A battery vehicle has a hand-turned main switch behind its batteries, reached from the rear once a cover is off. Something must hold it there.

Positions in mm: x aft of the lift axis, y to the right, z above the floor.
- Switch: 52 square, its back at x 304, centre at y -172, z 245, facing aft; two M4 holes 66 apart, one above the other.
- Deck: top at z 110, with two M5 threads at x 317, y -164 and -180.
- The nearest battery ends at x 289, and a kerb before it reaches x 298 up to z 123.
- A hand may push the knob with 50 N.
- Indoors, dry.
- 1,500 a year.

The switch faces aft, well above the deck, so a plain angle does the job: 3 mm DC01, laser cut, bent once and zinc plated.

The upright is 44 mm wide and stands between x 301 and 304. That keeps it 3 mm behind the kerb, and leaves 12 mm before the battery for the heads of the switch's screws. It ends 8 mm above the upper hole.

The foot points aft. Its two screws then lie on the open side, where a key reaches them from above before the switch is fitted, and not under the battery.

A push of 50 N on the knob acts 135 mm above the deck and gives 50 × 135/(44 × 3²/6) = 102 MPa at the bend. The upright springs a little and returns.

The part in OpenSCAD (millimetres):

```openscad
// Switch stand.

$fn = 96;
eps = 0.01;

SIDES = [-1, 1];  // left, right
DECK_Z = 110;
SWITCH_AT = [304, -172, 245];
SWITCH_EARS = 66;
SHEET_T = 3;
STAND_W = 44;
STAND_SCREWS = [for (s = SIDES) [SWITCH_AT[0] + 13, SWITCH_AT[1] + s * 8]];
CLEAR_4 = 4.5;
CLEAR_5 = 5.5;

function arc(centre, r, from, to, steps = 24) =
    [for (i = [0 : steps])
        let (a = from + (to - from) * i / steps)
        centre + r * [cos(a), sin(a)]];

module rods(d, z0, z1, places = [[0, 0]]) {
    for (p = places)
        translate([p[0], p[1], z0])
            cylinder(d = d, h = z1 - z0);
}

// An angle whose foot points aft; its rear face lies at x = face.
// The bend has an inside radius of one thickness.
module upright(face, top, toe, width) {
    bend = [face + SHEET_T, DECK_Z + 2 * SHEET_T];
    rotate([90, 0, 0])
        linear_extrude(height = width, center = true)
            polygon(concat(
                [[face - SHEET_T, top], [face, top]],
                arc(bend, SHEET_T, 180, 270),
                [[toe, DECK_Z + SHEET_T], [toe, DECK_Z]],
                arc(bend, 2 * SHEET_T, 270, 180)
            ));
}

module stand() {
    x = SWITCH_AT[0];
    y = SWITCH_AT[1];
    z = SWITCH_AT[2];
    difference() {
        translate([0, y, 0])
            upright(x, z + SWITCH_EARS / 2 + 8, STAND_SCREWS[0][0] + 9, STAND_W);

        rods(CLEAR_5, DECK_Z - eps, DECK_Z + SHEET_T + eps, STAND_SCREWS);

        // heads toward the battery
        for (s = SIDES)
            translate([x, y, z + s * SWITCH_EARS / 2])
                rotate([0, -90, 0])
                    rods(CLEAR_4, -eps, SHEET_T + eps);
    }
}

stand();
```
